- Surround of a robot's face. Together with a black touch display it should look like one dark pane, and guests must touch the display directly.
- Datum: centre of the oval face, on its front surface.
- Housing mouth: oval, 280 x 192 mm with 89 mm corners, closing to 279.3 x 191.7 mm at 3 mm depth.
- Display glass: 184 x 114 mm, 3 mm corners, centred 5 mm above the datum. It stands 2.9 mm proud of the mounting tape.
- Camera: 78 mm above the datum. Its conical nose is 3 mm across at the tip, which ends 0.5 mm behind the front surface. It needs a clear 90° field.
- Backing: flat metal frame, 274 x 186 mm, with adhesive tape over all of it.
- Load: a 30 N push by hand.
- 300 a year; no visible screws.

A pane over the display would block touch, so this is a frame round it, flush with the glass. Black acrylic has the same gloss as the glass, and a laser leaves a clean edge without tooling. At its nominal thickness the 3 mm sheet comes within 0.1 mm of the glass's height. It must be extruded sheet, which keeps to about 5%, or 0.15 mm, so that the step stays within 0.25 mm; cast sheet can be 0.7 mm out.

The outline is 278 x 190.4 mm, which leaves at least 0.6 mm to the housing all round. The opening is 0.3 mm larger than the glass on each side: a hairline to the eye, but room to place the pane.

The camera gets a 5 mm hole. With the nose 0.5 mm behind the surface, the hole's edge lies 2.5 mm off its axis, at about 79°, well outside the 45° half field.

The frame backs the pane to within about 2 mm of its outer edge, so a 30 N push presses it onto the tape and hardly bends it. The tape also does away with screws.

The part in build123d (millimetres):

```python
"""Face lens. Black, and flush with the display's black touch glass, so that the face reads as one pane.

The origin is on the taped back; the datum on the front surface is at z = 3, and y points up."""

from build123d import *

LENS_OVAL, LENS_T, GLASS_GAP, PINHOLE = (278, 190.4, 88.2), 3, 0.3, 5
DISPLAY = (184, 114, 3)
DISPLAY_V = 5
CAMERA_V = 78


def holes(spots, d):
    """Round holes in the open sketch."""
    with Locations(*spots):
        Circle(d / 2, mode=Mode.SUBTRACT)


with BuildPart() as lens:
    with BuildSketch():
        RectangleRounded(*LENS_OVAL)
        with Locations((0, DISPLAY_V)):
            RectangleRounded(DISPLAY[0] + 2 * GLASS_GAP, DISPLAY[1] + 2 * GLASS_GAP, DISPLAY[2] + GLASS_GAP, mode=Mode.SUBTRACT)  # the hairline round the glass
        holes([(0, CAMERA_V)], PINHOLE)  # the camera looks through it
    extrude(amount=LENS_T)

result = lens.part
```
